- Closes the oil room of a robot's shoulder gearbox and carries its motor; two a robot, 800 a year.
- Datum: the frame's upright face and the gearbox axis. The frame is of ductile iron and has a 340 mm bore, 8 mm deep, sixteen M12 threads evenly spaced on a 408 mm circle, the top two 11.25° to either side of the upright, and a flat face for an O-ring of 359 × 4 mm.
- The motor's flange stands 30 mm outside that face. It has a 130 mm spigot, 7 mm long, with an O-ring round it and a shaft seal inside, and four M12 screws on a 200 mm circle, at 45° to the upright.
- A gear on the motor's shaft drives the gearbox directly. Frame bore and motor spigot together may put it 0.016 mm off centre at most.
- The motor weighs 28 kg, hangs out 232 mm, and reacts 80 N m.
- Oil must be filled, checked and drained from outside, through M16 × 1.5 plugs.

Centring governs this part. Each of the two fits may have 0.016 mm of play, 0.008 off centre, and they must share one axis. So the 340 mm spigot and the 130 mm motor seat are ground in one holding. Ordinary tolerances won't do for their sizes: H6 and h5 allow 0.061 mm of play at 340 mm. Each cover is therefore ground to the measured bore of its own frame and the measured spigot of its own motor, and stays with them. The play to grind for is 0.004 to 0.012 mm, as two fits at the full 0.016 would leave nothing for an error between the axes; at 0.012 they leave 0.004 mm.

The rest is a simple disc, 450 mm across, sand-cast in ductile iron and milled on both sides. Iron keeps the same fit as an iron frame when both warm up. The wall is 34 mm thick round the motor, from 4 mm inside the frame's face to a pad faced at 30 mm. That gives the motor's four threads 22 mm of depth without breaking into the oil.

Sixteen spot faces, 44 mm wide, leave 14 mm under the M12 heads. The O-ring lies in a groove 3.1 mm deep just outside the spigot, so the screws stay dry. Three plug threads at 150 mm radius serve for filling, level and drain: one at the top, one 63 mm above the middle, one at the bottom.

The part in build123d (millimetres):

```python
"""Gearbox cover. It lies flat here: z = 0 is the frame's face, z runs along the gearbox axis out to the motor, and y is up on the robot."""

from functools import cache
from math import cos, radians, sin, tan
from typing import NamedTuple
from build123d import *

STOCK = 3
LEAD_IN = 1
PITCH = {3: 0.5, 4: 0.7, 5: 0.8, 6: 1, 8: 1.25, 10: 1.5, 12: 1.75, 16: 2, 20: 2.5, 24: 3}
TAP_DRILL = {3: 2.5, 4: 3.3, 5: 4.2, 6: 5, 8: 6.8, 10: 8.5, 12: 10.2, 16: 14, 20: 17.5, 24: 21}
CLEAR = {3: 3.4, 4: 4.5, 5: 5.5, 6: 6.6, 8: 9, 10: 11, 12: 13.5, 16: 17.5, 20: 22, 24: 26}
DRILL_POINT, JIG_POINT = 140, 118
LOCATE = 0.016  # the most play of each spigot that centres the motor: the cover's and the motor's together leave it 0.016 off
PLUG_D = 16
PLUG_PITCH = 1.5
COVER_D, COVER_H, COVER_PCD, COVER_SEAT, COVER_SPIGOT = 450, 30, 408, 14, 340


class Motor(NamedTuple):
    """A servo motor: z = 0 at its flange, the shaft toward -z."""
    square: float
    length: float
    pilot: float
    pcd: float
    screw: int
    shaft: tuple  # diameter, length, key's width, key's height
    bearing: tuple  # bore, outside, width
    seal: tuple  # outside and width of the shaft seal in its pilot
    stator: tuple  # bore, outside, from, to
    heads: float  # of the winding, at each end of the laminations
    room: float  # the bore for brake, resolver and plugs
    power: tuple  # its plug for phases, earth and brake: kind, width, height
    cables: tuple  # diameters of the power and the signal cable


MAIN_MOTOR = Motor(176, 232, 130, 200, 12, (32, 50, 10, 3), (40, 80, 18), (52, 5), (116, 166, 22, 136), 10, 152, ("Powerpole 2x3", 24, 16), (13, 10))


class Cut(NamedTuple):
    """A machined feature at each of several places, whose z points out of the metal."""
    kind: str  # face, bore, chamfer, groove, undercut, spot, drill, ream, tap
    at: list
    d: float
    depth: float = 0
    inner: float = 0  # the hole that is there before
    through: bool = False
    fine: float = 0  # a thread's pitch, if it isn't coarse
    jig: bool = False  # a blind hole from the drill press
    line: float = 0  # the length over two opposite bores that are line-bored in one pass


def polar(r, angle, x=0, y=0):
    return x + r * cos(radians(angle)), y + r * sin(radians(angle))


def circle_of(pcd, count, first=0):
    return [polar(pcd / 2, first + 360 * k / count) for k in range(count)]


def spots(face, points):
    return [face * Pos(*p) for p in points]


def lifted(places, height):
    return [p * Pos(0, 0, height) for p in places]


FLIP = Rot(180, 0, 0)


def spun(*points):
    """The body that the section (r, z) sweeps about z."""
    with BuildPart() as body:
        with BuildSketch(Plane.XZ):
            with BuildLine():
                Polyline(*points, close=True)
            make_face()
        revolve(axis=Axis.Z)
    return body.part


def ring(inner, outer, z0, z1):
    return spun((inner, z0), (outer, z0), (outer, z1), (inner, z1))


def point_length(d, angle=DRILL_POINT):
    return d / 2 / tan(radians(angle / 2))


def ream_drill(d):
    return round(d - (0.2 if d <= 13 else 0.5), 1)


def tap_pitch(cut):
    return cut.fine or PITCH[cut.d]


def tap_drill(cut):
    return cut.d - cut.fine if cut.fine else TAP_DRILL[cut.d]


def tap_depths(cut):
    """How deep the tap and its drill go."""
    pitch = tap_pitch(cut)
    return (cut.depth + 2 * pitch, cut.depth + 1) if cut.through else (cut.depth, cut.depth + 3 * pitch)


def removed_by(cut):
    """The metal that a feature takes away."""
    r, low, over = cut.d / 2, -cut.depth, 2 * STOCK
    if cut.kind == "face":
        return ring(0, r, 0, cut.depth or over)
    if cut.kind == "groove":
        return ring(cut.inner / 2, r, low, 1)
    if cut.kind == "undercut":
        return ring(0, r, low, 0)
    if cut.kind == "chamfer":
        return spun((0, -2 * LEAD_IN), (r - LEAD_IN, -2 * LEAD_IN), (r + LEAD_IN, 0), (0, 0))
    if cut.kind == "spot":
        return ring(0, r, low - cut.through, over)
    if cut.kind == "bore":
        return spun((0, low - cut.through), (r, low - cut.through), (r, -LEAD_IN), (r + LEAD_IN, 0), (0, 0))
    if cut.kind == "tap":
        core, (tapped, drilled) = tap_drill(cut), tap_depths(cut)
        if cut.through:
            return ring(0, r, -tapped, 1)
        return spun((0, -drilled - point_length(core)), (core / 2, -drilled), (core / 2, low), (r, low), (r, 1), (0, 1))
    if cut.jig:
        core = ream_drill(cut.d) if cut.kind == "ream" else cut.d
        return spun(*dict.fromkeys([(0, low - point_length(core, JIG_POINT)), (core / 2, low), (r, low), (r, 1), (0, 1)]))
    if cut.kind == "ream" and not cut.through:
        core = ream_drill(cut.d)
        return spun((0, low - 1 - point_length(core)), (core / 2, low - 1), (core / 2, low), (r, low), (r, 1), (0, 1))
    return spun((0, low - cut.through - point_length(cut.d)), (r, low - cut.through), (r, 1), (0, 1))


def machine(cuts):
    """Takes the features out of the part that is being built."""
    tools = [place * tool for cut in cuts for tool in [removed_by(cut).solid()] for place in cut.at]
    if tools:
        add(tools, mode=Mode.SUBTRACT)


def plug_holes(at, wall):
    return Cut("tap", at, PLUG_D, wall, through=True, fine=PLUG_PITCH)


def motor_screws(motor):
    return circle_of(motor.pcd, 4, 45)


COVER_SCREWS = circle_of(COVER_PCD, 16, 11.25)
COVER_TOP = Pos(0, 0, COVER_H)
COVER_PLUGS = spots(Pos(0, 0, 22), [polar(150, a) for a in (90, 155, 270)])  # fill, level and drain
COVER_CUTS = [
    Cut("face", [FLIP * Pos(0, 0, 6)], 356, inner=300),
    Cut("groove", [FLIP * Pos(0, 0, 6)], COVER_D + 6, 6, COVER_SPIGOT - LOCATE),
    Cut("groove", [FLIP], 371, 3.1, 360),
    Cut("face", [COVER_TOP], 262, inner=120),
    Cut("bore", [COVER_TOP], MAIN_MOTOR.pilot, COVER_H + 4, 120, True),
    Cut("tap", spots(COVER_TOP, motor_screws(MAIN_MOTOR)), 12, 22),
    Cut("spot", spots(Pos(0, 0, COVER_SEAT + 8), COVER_SCREWS), 44, 8),
    Cut("drill", spots(Pos(0, 0, COVER_SEAT), COVER_SCREWS), CLEAR[12], COVER_SEAT, through=True),
    Cut("spot", lifted(COVER_PLUGS, 2), 32, 2),
    plug_holes(COVER_PLUGS, 28),
]


@cache
def gearbox_cover_body():
    with BuildPart() as cover:
        with BuildSketch(Plane.XZ) as section:
            Polygon((61, -4), (159, -4), (161, -6 - STOCK), (173, -6 - STOCK), (174, -STOCK), (COVER_D / 2 - 0.2, -STOCK), (COVER_D / 2, 0), (COVER_D / 2 - 1, 20), (128, 25), (125, COVER_H + STOCK), (62, COVER_H + STOCK), align=None)
            fillet(section.vertices().filter_by(lambda v: 10 < v.Y < COVER_H), 4)
        revolve(axis=Axis.Z)
    return cover.part


body = gearbox_cover_body()
cores = []
cuts = COVER_CUTS

with BuildPart() as part:
    add(body)
    for core in cores:
        add(core, mode=Mode.SUBTRACT)
    machine(cuts)

result = part.part
```
